A cabinet door needs something to close against, and its quarter-turn latch needs something to catch. One small piece on the door post should do both. Depths are measured inward from the shut door's outer face, and widths from the post's side face.

- The post is S235 tube, 50 mm deep.
- The door's free edge is 2 mm from the post, and its fold reaches 15 mm deep.
- The latch sits at mid-height. Its cam is 19 mm wide, with its front face 26 mm deep.
- Latched, the cam's tip comes within 3 mm of the post. Unlatched, the cam stays at least 22.5 mm away from it.
- A door switch takes up the post from 174 mm above mid-height.
- Only hand force acts on it.
- The cabinet's frame is powder coated after welding.
- Yearly need: 160.

Two depths fix this piece: the door's fold ends at 15 mm and the latch cam begins at 26. A bar 10 mm thick, set from 15 to 25, stops the door with its front face and holds the cam behind its back, with 1 mm of play.

It stands 15 mm out from the post. The door's edge starts 2 mm out, so 13 mm of it lies behind the door, and the latched cam overlaps it by 12 mm. The unlatched cam stays 22.5 mm from the post and passes with 7.5 mm to spare.

At 100 mm long and centred on the latch, it extends about 40 mm beyond the cam at either end, and stays well below the switch.

That makes a plain piece of 15 × 10 flat bar, sawn to length. S235 matches the post, so it is simply welded on and coated with the frame. The welds go across its two ends only: a 3 mm bead along the front edge would hold off the door, which starts 2 mm out, and one along the back edge would crowd the cam's tip. It needs no holes, screws or bends.

The model, in build123d:

```python
"""Door stop. Its front face is z = 0, 15 mm behind the door's outer face; x (width) and y (height) count from its middle."""

from build123d import *

def pair(size):
    return (-size / 2, size / 2)


STOP_W, STOP_T, STOP_H = 15, 10, 100


def span(size):
    return sorted(size) if isinstance(size, tuple) else pair(size)


def outline(corners, plane=Plane.XY):
    """A sketch through corners (u, v) or (u, v, radius)."""
    with BuildSketch() as sketch:
        Polygon(*[c[:2] for c in corners], align=None)
        for u, v, radius in (c for c in corners if len(c) > 2 and c[2]):
            fillet(sketch.vertices().sort_by_distance((u, v, 0))[0], radius)
    return plane * sketch.sketch


def prism(corners, depth, plane=Plane.XY, mode=Mode.ADD):
    low, high = span(depth)
    extrude(outline(corners, plane.offset(low)), high - low, dir=plane.z_dir, mode=mode)


def block(x, y, z, r=0, mode=Mode.ADD, plane=Plane.XY):
    """A box; each size is a width about zero or a (from, to) pair, r rounds the upright edges."""
    (x0, x1), (y0, y1) = span(x), span(y)
    prism([(x0, y0, r), (x1, y0, r), (x1, y1, r), (x0, y1, r)], z, plane, mode)


with BuildPart() as part:
    block(STOP_W, STOP_H, (0, STOP_T))

result = part.part
```
